Job: keep an 11 kg battery pack from sliding out of the rear of its tray in a rental robot. It comes off every time the pack is exchanged, from the rear, with one ordinary tool.

Datum: the tray's underside. At the tray's rear a lip 17 mm high hangs down, with two M4 threads 70 mm apart, 9 mm below the datum. The pack's base is 1.9 mm above the datum and its rear face 4.35 mm forward of the lip's rear face. The pack is 162 mm wide, and its handle starts 41.9 mm above the datum; leave room for fingers under it. A foam pad, 90 × 20 × 6.35 mm, goes between your part and the pack, centred 20 mm above the datum.

Load: a 3 g jolt in the van, 320 N at the pad. The place is dry but gets scratched. Quantity: 100 a year.

A flat plate is enough, because the lip and the pad's face lie in one plane once the foam is squeezed by 2 mm. It is laser-cut from 3.42 mm mild steel, tumbled to take off the sharp edges and zinc plated against scratches.

The plate is 100 mm wide and 50 mm high. It reaches from the lip's lower edge to 33 mm above the datum, which backs the whole pad and leaves almost 9 mm under the handle. That is too little for a finger, but the pack is pulled only once the plate and its pad are off, and then all 40 mm between the pack's base and its handle are free.

Two 4.5 mm holes match the M4 threads, so the technician undoes two screws from behind. The jolt bends the plate most along these holes: 320 N × 29 mm is 9.3 N·m, over 177 mm³ of section, about 52 MPa. The steel yields at 235 MPa. Corners of 4 mm radius spare the hands that reach past for the pack.

The part in FreeCAD (millimetres):

```python
"""Battery stop. Screwed to the tray's lip, it clamps the pack through its pad against the tray's front flange.

The origin lies midway between the screw holes, on the face toward the lip, 9 mm below the tray's underside. Y points up, Z to the rear.
"""

import FreeCAD as App
import Part
from FreeCAD import Vector

PAN_T = 3.42
STOP_W = 100
STOP_H = 50
CLEAR = {3: 3.4, 4: 4.5, 5: 5.5, 6: 6.6, 8: 9}
STOP_HOLES = [(-35, 0), (35, 0)]

plate = Part.makeBox(STOP_W, STOP_H, PAN_T, Vector(-STOP_W / 2, -8, 0))
corners = [e for e in plate.Edges if abs(e.Vertexes[0].Z - e.Vertexes[1].Z) > PAN_T / 2]
plate = plate.makeFillet(4, corners)

holes = [Part.makeCylinder(CLEAR[4] / 2, PAN_T + 2, Vector(x, y, -1)) for x, y in STOP_HOLES]

result = plate.cut(holes)
Part.show(result)
```
